The engine of this mower rides on a deck that moves, and its exhaust has to leave through a wall that doesn't. We need 300 pipes a year.

Datum: the end of the muffler's outlet, a 25.4 mm tube that points rearward, with the deck raised.
- The wall is 1.5 mm thick, its front face 40 mm behind the datum. It has an upright slot 48 mm wide with round ends, from 18 mm above the outlet's axis to 108 below it.
- Lowering the deck takes the outlet 90 mm down and 34 mm forward.
- With the deck down, the lid of an electrical box lies 41 mm below the outlet's axis, behind the wall.
- The gas must be turned at least 60 degrees to the left, away from the box.
- The pipe must come off from behind without disturbing the muffler.
- Hot gas inside, rain and wet grass outside.

The deck's forward travel sets the shape. If the bend began right behind the wall, lowering the deck would draw it into the slot. So the pipe runs straight for 83 mm past the outlet, 41 beyond the wall. After the 34 mm of travel the bend still stands clear.

Then it turns 70 degrees to the left on a 56 mm radius, twice its diameter, and ends in 30 mm of straight that aims the gas. One bend over a mandrel makes it.

The tube is 28 x 1.2 mm. Its 25.6 mm bore slips over the outlet for 18 mm, where a stepped band clamp grips both tubes. The pipe's end needs no slits, and with the clamp slack it pulls off rearward. It passes the slot with 10 mm on each side and 4 at the slot's ends, and with the deck down it clears the box's lid by 27.

Paint would burn off, and plain steel would then rust. Stainless 304 needs neither paint nor plating.

One danger is left: behind the wall 140 mm of pipe stand bare, and can burn a hand that reaches for the box. The pipe can't lose that length, so the wall's designer is asked for a screwed-on guard of 1.5 mm perforated steel round it, with round holes of 5 mm at most. To stay 10 mm clear of the pipe over its whole travel, the guard's inside reaches 128 mm behind the wall, from 24 mm above the raised outlet's axis to 114 below it, and from 24 mm to its right to 80 to its left, where it is open for the gas. Its floor lies 16 mm above the box's lid, so it must come off before the lid or the pipe does, and only once the pipe is cold. From the left the pipe's mouth can still be touched, so the guard bears a hot-surface sign there. No mower may run without this guard.

CAD program (CadQuery, mm):

```python
"""Tail pipe. Its front end lies at the origin, 18 mm ahead of the end of the muffler's outlet. It runs rearward along +y through the wall, and turns left, toward +x; z is up."""

from math import cos, radians, sin
import cadquery as cq

TAIL_D = 28
TAIL_WALL = 1.2
TAIL_RUNS, TAIL_R, TAIL_TURN = (101, 30), 56, 70


def polar(radius, angle, centre=(0, 0)):
    return centre[0] + radius * cos(radians(angle)), centre[1] + radius * sin(radians(angle))


centre = (TAIL_R, TAIL_RUNS[0])
path = (
    cq.Workplane("XY")
    .lineTo(0, TAIL_RUNS[0])
    .threePointArc(polar(TAIL_R, 180 - TAIL_TURN / 2, centre), polar(TAIL_R, 180 - TAIL_TURN, centre))
    .line(*polar(TAIL_RUNS[1], 90 - TAIL_TURN))
)

result = (
    cq.Workplane("XZ")
    .circle(TAIL_D / 2)
    .circle(TAIL_D / 2 - TAIL_WALL)
    .sweep(path)
)
```
